- Leads heat from the underside of a small control board to the aluminium floor below it, at no more than 100 K/W. It also presses the board up against a ledge.
- Gap from floor to board: 3.4 mm, with the lid closed.
- Free floor: 3.8 mm long, from a cable sleeve to the end wall. It is 9.1 wide for the first 0.9 mm, then narrows at 45° a side to 3.3.
- It must stay put while the lid is turned over and fitted.
- Case temperature up to 75 °C.
- 5,000 pieces a year.

To press on the board, the pad has to be taller than its gap. It is 4 mm thick and is squeezed by 0.6 mm, or 15 %. A soft, ceramic-filled silicone of 3 W/m K gives way that far and conducts. It is tacky, so it holds on the floor without glue.

The footprint is 3 x 4.5 mm. The resistance is then 0.0034 / (3 x 13.3 x 10⁻⁶) = 85 K/W, under the limit before counting contact losses, which remain to be tested.

The 0.5 mm corner radii keep the pad 0.2 mm clear of the sloping walls before it bulges. A plain outline of one thickness is die-cut from sheet with a cheap tool.

The model, in FreeCAD:

```python
"""Thermal pad, standing on the floor at z = 0. The cable sleeve ends at x = 5.55, and the end wall is at x = 9.35."""

import FreeCAD as App
import Part
from FreeCAD import Vector

BOARD_R = 0.5
PAD_X, PAD_L, PAD_W, PAD_T = 7.25, 3, 4.5, 4  # squeezed by 15 per cent, it leads the board's heat to the case

pad = Part.makeBox(PAD_L, PAD_W, PAD_T, Vector(PAD_X - PAD_L / 2, -PAD_W / 2, 0))
upright_edges = [e for e in pad.Edges if e.BoundBox.ZLength > PAD_T / 2]
pad = pad.makeFillet(BOARD_R, upright_edges)

result = pad
Part.show(result)
```
